An incubator's cold steel liner must not touch its painted steel front, or the front will sweat. A trim bridges the gap round the chamber's mouth. This part is the trim's corner, one design for all four, so 4000 a year.

Take the corner's centre of curvature as the datum, in the plane of the front's outer face.

- **Liner:** 0.8 mm thick, inside radius 30 mm. Its edge ends in the datum plane, and may lie up to 1 mm further out from the centre after welding.
- **Front:** the opening has a radius of 39.5 mm about the same centre. Cover its cut edge.
- **Straight trim:** joins at both ends, 90° apart, with 0.5 mm of sealant between. It will be extruded to the section you choose.
- **Behind:** foam is poured against the trim, so it must close the gap.
- **In front:** the shut door is 15 mm away.

It meets 4 to 60 °C, condensation and 70% ethanol, and carries no load.

The corner has to insulate, hide two metal edges and keep foam in. PVC conducts about 0.17 W/mK. Across the 8.7 mm between liner and front, a 2 mm face with a 55 mm arc passes 0.17 × 0.002 × 0.055/0.0087 = 0.002 W/K, which is negligible.

An extruded strip can't simply be bent round here: the face runs from 27.9 to 44 mm radius, so its outer edge is nearly 1.6 times as long as its inner one. I therefore injection mould the quarter turn.

The face laps the front by 4.5 mm and hides its cut edge. Two legs reach 8 mm into the wall with the liner's edge between them. Their groove is 2.1 mm wide at the root, which leaves 1.3 mm for sealant and for the liner's wandering edge.

Face and legs are all 2 mm thick, so they cool at much the same rate. Where the outer leg meets the face, though, the section has room for a 2.5 mm circle; that spot cools last and may leave a faint sink line on the visible face. A fine texture on that side of the mould hides it. The legs thin to 1.6 mm at the tips; that draft of about 1.4° on each side lets the part leave a mould without slides.

The part in build123d (millimetres):

```python
"""Breaker corner."""

from build123d import *

COVE = 30
BREAKER_T, BREAKER_DEEP, BREAKER_TAPER = 2, 8, 0.2
BREAKER_LEGS = (-2.1, 2)
BREAKER_LIP = 14


def front(y=0):
    return Plane.XZ.offset(-y)


BREAKER = [(BREAKER_LEGS[0], -BREAKER_T), (BREAKER_LIP, -BREAKER_T), (BREAKER_LIP, 0),
           *[corner for a in BREAKER_LEGS[::-1] for corner in ((a + BREAKER_T, 0), (a + BREAKER_T - BREAKER_TAPER, BREAKER_DEEP), (a + BREAKER_TAPER, BREAKER_DEEP), (a, 0))]]


def turned(*profile, arc=360):
    with BuildPart() as part:
        with BuildSketch(front()):
            Polygon(*profile, align=None)
        revolve(revolution_arc=arc)
    return part.part


result = turned(*[(COVE + a, y) for a, y in BREAKER], arc=90)
```
